- Job: holds the "full" switch of a scrubber's dirty-water tank at its level, and leads the switch's 3 mm cable down to a dry room without touching water.
- Datum: the tank's floor. The switch's shoulder sits 278 mm above it, and its 9 mm stem plugs down into the part through a rubber sleeve chosen to suit.
- Below the floor a moulded passage, 34 mm long and about 25 mm in bore, opens into the dry room. A rubber seal, also chosen to suit, fills the gap.
- The end must stay reachable from the dry room, but may hang at most 10 mm below its roof.
- Dirty water with detergent outside, room air inside. The tank runs 10 kPa below the room.
- 1,500 a year.

The part is a dry column between a switch and a passage, so a plain tube does it. It is sawn from HDPE pipe, which detergent doesn't attack, and needs no tool.

The outside is 16 mm, which leaves about 4.5 mm of rubber all round in the passage: enough to squeeze and to take up a moulded bore's scatter. With a 2 mm wall the bore is 12 mm, so the 9 mm stem keeps 1.5 mm of rubber around it, and the 3 mm cable passes easily.

The length is 278 mm above the floor, 34 mm through the passage and 4 mm into the dry room, 316 mm in all. The 4 mm keep its end within reach below the seal.

The vacuum lifts it with only 0.010 N/mm² × 201 mm² = 2 N. Friction in the seal holds that, so there is no flange or thread.

The part in CadQuery (millimetres):

```python
"""Sensor pipe. It stands on z = 0, its lower end, which lies 38 mm below the tank's floor; the heights in the constants count from the ground."""

import cadquery as cq

TUNNEL_Z = 426
STANDPIPE_Z = (TUNNEL_Z - 4, 796)
LEAD_PIPE = (16, 2)
SENSOR_PIPE_Z = (STANDPIPE_Z[0], 738)  # dry inside; the full switch sits on its top


def pipe(size, length):
    return cq.Workplane("XY").circle(size[0] / 2).circle(size[0] / 2 - size[1]).extrude(length)


foot, top = SENSOR_PIPE_Z

result = pipe(LEAD_PIPE, top - foot)
```
